In each pole of a breaker an insulating push rod pulls a crank through a spring, so that the contacts stay pressed as they wear. This part links push rod, crank and spring. Distances run along its axis from the push rod's end face.

- Push rod: M12 thread, 33 mm deep. The link must screw in or out to set the pole, and then be locked.
- Crank's cross head: 24 mm thick, bore 16 mm, near face at 38.6. It slides 9 mm along the link as the breaker closes, and is pushed back by the link on opening.
- Spring behind it: bore 16.8, 152 long when free, held at 119 when open; 44 N/mm.
- Behind the spring: two plates, 5.5 together, with holes of 12.5 and 13.5.
- The spring must go on without a press.
- 450 a year.

The spring pulls with 33 x 44 = 1.45 kN when the breaker is open and 1.85 kN when closed. At the thinnest section, a 9.4 mm thread relief, that is 27 MPa. C45 leaves plenty for shock.

The rod is turned from each end up to a 24 mm collar. The collar's face pushes the cross head on opening, and 21 mm flats on it hold the rod while nuts are turned. Behind it a 15.94 mm journal guides cross head and spring.

The journal ends in a shoulder 143 mm past the collar: 24 for the cross head and 119 for the spring. Drawing the nut home against it sets the preload without measuring.

The M12 thread beyond is 46 mm long. The free spring and its plates take 38.5, so a nut gets four turns before it meets any force. At the other end 46 mm of M12 serve the push rod and a lock nut.

The model, in CadQuery:

```python
"""Wipe rod. It is screwed in or out of the push rod to set the pole's gap and wipe, and locked by the setting nut.
The wipe nut is on by four turns before it meets the free spring; a spanner on the collar holds the rod."""

import math
import cadquery as cq


def polar(centre, radius, angle):
    return (centre[0] + radius * math.cos(math.radians(angle)), centre[1] + radius * math.sin(math.radians(angle)))


RUNNING = 0.06
RELIEF_D, RELIEF_L = 9.4, 4  # behind an M12 thread
CRANK_PIVOT = (530, 384)
CRANK_LONG = 106
CRANK_LEAN = 251.5
TRUNNION, TRUNNION_T = polar(CRANK_PIVOT, CRANK_LONG, CRANK_LEAN), 24
WIPE_SPRING = (16.8, 30.7, 119)
WIPE_ROD_D = 16
WIPE_THREAD_L = 46
SETTING_THREAD = (-30, 16)
WIPE_COLLAR = (24, 8, 21)  # across, long, over its spanner flats
POLE_AXIS = (152, 235)
LEVER_R = 55
ROD_ANGLE = 70
ROD_PIN = polar(POLE_AXIS, LEVER_R, ROD_ANGLE)
ROD_REACH = math.dist(ROD_PIN, TRUNNION)
ROD_L = 275
WIPE_SEAT = ROD_REACH + TRUNNION_T / 2 + WIPE_SPRING[2]


def bar(d, z0, z1, edge=0.5):
    """A round bar along z with both ends chamfered."""
    return cq.Workplane("XY", origin=(0, 0, z0)).circle(d / 2).extrude(z1 - z0).edges("%CIRCLE").chamfer(edge)


def ring(bore, d, z0, z1):
    return cq.Workplane("XY", origin=(0, 0, z0)).circle(d / 2).circle(bore / 2).extrude(z1 - z0)


def two_flats(body, flats, z0, z1):
    between = cq.Workplane("XY", origin=(0, 0, z0)).rect(flats, 2 * flats).extrude(z1 - z0)
    return body.intersect(between)


collar, seat = ROD_REACH - TRUNNION_T / 2 - ROD_L, WIPE_SEAT - ROD_L
relief_end = SETTING_THREAD[1] + RELIEF_L

spanner_collar = two_flats(
    bar(WIPE_COLLAR[0], collar - WIPE_COLLAR[1], collar), WIPE_COLLAR[2], collar - WIPE_COLLAR[1], collar
)

result = (
    bar(12, SETTING_THREAD[0], seat + WIPE_THREAD_L, 1)
    .cut(ring(RELIEF_D, 13, SETTING_THREAD[1], relief_end))
    .union(bar(WIPE_ROD_D - RUNNING, relief_end, seat))
    .union(spanner_collar)
)
```
